- Aft end plate of a battery carriage that slides 120 mm inside an underwater glider.
- Datum: the glider's axis; x starboard, y up, in mm.
- Slides on four 8 mm rods on radius 82, at 45° to the vertical, in bushes 10 outside with 15 mm flanges. A fixed 24.9 mm tube passes through the middle untouched.
- Ball nut at (0, 87): body 14, flange 27 wide and 18 high, four M3 screws on radius 10.5 at 30°, 150°, 210°, 330°. Thrust 220 N, peak 440 N.
- M4 tie rods at (±70.9, ±21). Keel: M5 at (±18, −85), 4 mm dowels at (±30, −82.5) whose spacing scatters by 0.08.
- Position sensor, M10 nose, at (30, 84); cable bush, 6.5 outside, at (47, 77).
- Carries half of 8.6 kg. Hull bore: radius 109 at the tightest. Dry. Four a year.

The plate ties rods, nut and keel together in one plane. It is laser cut from 6 mm 6061-T6, and the seats that locate something are finished afterwards.

The nut sets the outline. Its flange reaches 96 mm from the axis, so the plate has a radius of 98 mm, 11 mm inside the hull. The nut sits in a 14.03 mm hole, with its four M3 screws tapped into the plate.

The rod bushes must line up with those at the carriage's other end, so the keel's dowels place the plate. The port dowel has a 4 mm reamed hole. The starboard one has a slot, 5 mm long and 4.02 mm high, along the line between them. It stops the plate turning and takes up the 0.08 mm scatter. Two round holes could jam.

The centre hole is 26 mm, which clears the fixed tube by 0.55 mm a side. Six 36 mm windows round it take out weight.

The part in build123d (millimetres):

```python
"""Carriage aft plate."""

import math
from build123d import *

PLATE_T = 6
ROD_BUSH = (8, 10, 7.5, 15, 1)
CARRIAGE_R = (95, 98)
ROD_R = 82
ROD_ANGLES = range(45, 360, 90)
PACK_TIES = (141.8, 42)
KEEL_SCREWS = ((-18, -85), (18, -85))
KEEL_DOWELS = ((-30, -82.5), (30, -82.5))
DOWEL_D = 4
DOWEL_SLOT = (DOWEL_D + 1, DOWEL_D + 0.02)  # length, width: the port dowel places each plate by a reamed hole, the starboard one only clocks it by this slot
WINDOW_R, WINDOW_D, WINDOW_ANGLES = 48, 36, range(0, 360, 60)
SCREW_Z = 87
NUT_D = 14
NUT_BOLT_R = 10.5
NUT_BOLT_ANGLES = (30, 150, 210, 330)
NUT_SEAT_D = NUT_D + 0.03
PITCH_POT_AT = (30, 84)
POT_LEAD_AT = (47, 77)
CARRIAGE_CABLE_BUSH = (4.5, 6.5, 7, 9, 1)
SPINE_D = 25
CLEARANCE = {3: 3.4, 4: 4.5, 5: 5.5}


def polar(radius, angle):
    return radius * math.cos(math.radians(angle)), radius * math.sin(math.radians(angle))


def circle_of(radius, angles, centre=(0, 0)):
    return [(centre[0] + u, centre[1] + v) for u, v in (polar(radius, a) for a in angles)]


def corners_of(size, centre=(0, 0)):
    return sorted({(centre[0] + i * size[0] / 2, centre[1] + j * size[1] / 2) for i in (-1, 1) for j in (-1, 1)})


def carriage_outline(radius):
    with BuildSketch() as sketch:
        Circle(radius)
        Circle(SPINE_D / 2 + 0.5, mode=Mode.SUBTRACT)
        with Locations(*circle_of(WINDOW_R, WINDOW_ANGLES)):
            Circle(WINDOW_D / 2, mode=Mode.SUBTRACT)
        for points, d in ((circle_of(ROD_R, ROD_ANGLES), ROD_BUSH[1]), (corners_of(PACK_TIES), CLEARANCE[4]), (KEEL_SCREWS, CLEARANCE[5]), (KEEL_DOWELS[:1], DOWEL_D)):
            with Locations(*points):
                Circle(d / 2, mode=Mode.SUBTRACT)
    return sketch.sketch


def dowel_slot():
    """Along the line between the keel's dowels."""
    with BuildSketch() as sketch:
        with Locations(KEEL_DOWELS[1]):
            SlotOverall(*DOWEL_SLOT)
    return sketch.sketch


with BuildPart() as plate:
    extrude(carriage_outline(CARRIAGE_R[1]), amount=PLATE_T)
    extrude(dowel_slot(), amount=PLATE_T, mode=Mode.SUBTRACT)
    for points, d in (([(0, SCREW_Z)], NUT_SEAT_D), (circle_of(NUT_BOLT_R, NUT_BOLT_ANGLES, (0, SCREW_Z)), 3), ([PITCH_POT_AT], 10), ([POT_LEAD_AT], CARRIAGE_CABLE_BUSH[1])):
        with Locations(*points):
            Hole(d / 2)

result = plate.part
```
